The rear end of a food auger turns in the back wall of its hopper, and needs a bearing there that runs without grease. The wall is 1 mm stainless with a 21.2 mm hole. From the wall's inner face, the auger's flat shoulder stands 14.2 mm inside the hopper, and a cross pin through its 16 mm shaft begins 11.5 mm outside. The auger turns at 60 rpm and pushes its shoulder towards the wall with 1,050 N at most. The bearing is washed daily and has to be replaced without tools. 450 a year.

Running dry, in contact with food and against stainless steel, suggests acetal. At 450 a year I turn it from bar; a mould wouldn't pay.

A 36 mm flange, 14 mm thick, lies against the wall inside and takes the thrust on its face. Between 36 and 17.3 mm that face has 783 mm², so 1,050 N presses with 1.3 MPa. At 60 rpm that is near the limit of dry acetal, so it suits short peaks only.

The 21 mm neck passes the wall, and a barb of 21.8 mm holds behind it, so no screw or nut is needed. An unbroken barb, 0.6 mm wider than the hole, would take well over 1,000 N to push through, and with a square back it would come out again only by cutting. So five slots part neck and tail into fingers, and a groove round them, 11 mm deep in the flange, lets them bend from its floor. One 3 mm cutter mills both from the tail's end. Each finger bends 0.3 mm under 21 N, which stresses it to 31 MPa, half of what acetal bears. With a friction of 0.3 and a barb that slopes both ways, the bush goes in with about 65 N and out with about 110 N, by hand, once pin and auger are out. With the shaft in, the fingers have only 0.15 mm all round to give, so the barb stays behind the wall. The groove leaves the flange 411 mm² on the wall, which 1,050 N presses with 2.6 MPa. Slots and groove catch food, so the bush comes out for the daily wash. The tail ends 11 mm from the wall's inner face. The auger then has 0.2 mm of play at its shoulder and 0.5 mm at the pin. The bore is 16.3 mm, loose enough to turn freely when wet and to let the shaft slide out, with a small chamfer to lead it in.

The model, in FreeCAD:

```python
"""Auger bush. Snaps by hand into the hopper's rear plate, whose inner face lies on z = 0."""

import FreeCAD as App
import Part
from FreeCAD import Vector

THIN = 1
JOURNAL = 16
BUSH_D = 21
BUSH_FLANGE = 14
BUSH_TAIL = 11
BARB_D = 21.8
SLOT, SLOT_DEEP = 3, 11         # the slots between the fingers, and the groove round them in the flange


def turned(profile):
    """Revolves (diameter, z) corners about z."""
    points = [Vector(d / 2, 0, z) for d, z in profile]
    face = Part.Face(Part.makePolygon(points + points[:1]))
    return face.revolve(Vector(0, 0, 0), Vector(0, 0, 1), 360)


part = turned([(JOURNAL + 0.3, 0.5 - BUSH_FLANGE), (JOURNAL + 1.3, -BUSH_FLANGE), (36, -BUSH_FLANGE), (36, 0), (BARB_D + 2 * SLOT, 0), (BARB_D + 2 * SLOT, -SLOT_DEEP),
               (BARB_D, -SLOT_DEEP), (BARB_D, 0), (BUSH_D, 0), (BUSH_D, THIN), (BARB_D, THIN + 0.7), (BUSH_D - 0.4, 4), (BUSH_D - 0.4, BUSH_TAIL), (JOURNAL + 0.3, BUSH_TAIL)])
# Five slots, an odd number, so that the cross pin never drops into two at once
slot = Part.makeBox(12, SLOT, SLOT_DEEP + BUSH_TAIL + 1, Vector(0, -SLOT / 2, -SLOT_DEEP))
for k in range(5):
    part = part.cut(slot.rotated(Vector(0, 0, 0), Vector(0, 0, 1), 72 * k))

result = part.removeSplitter()
Part.show(result)
```
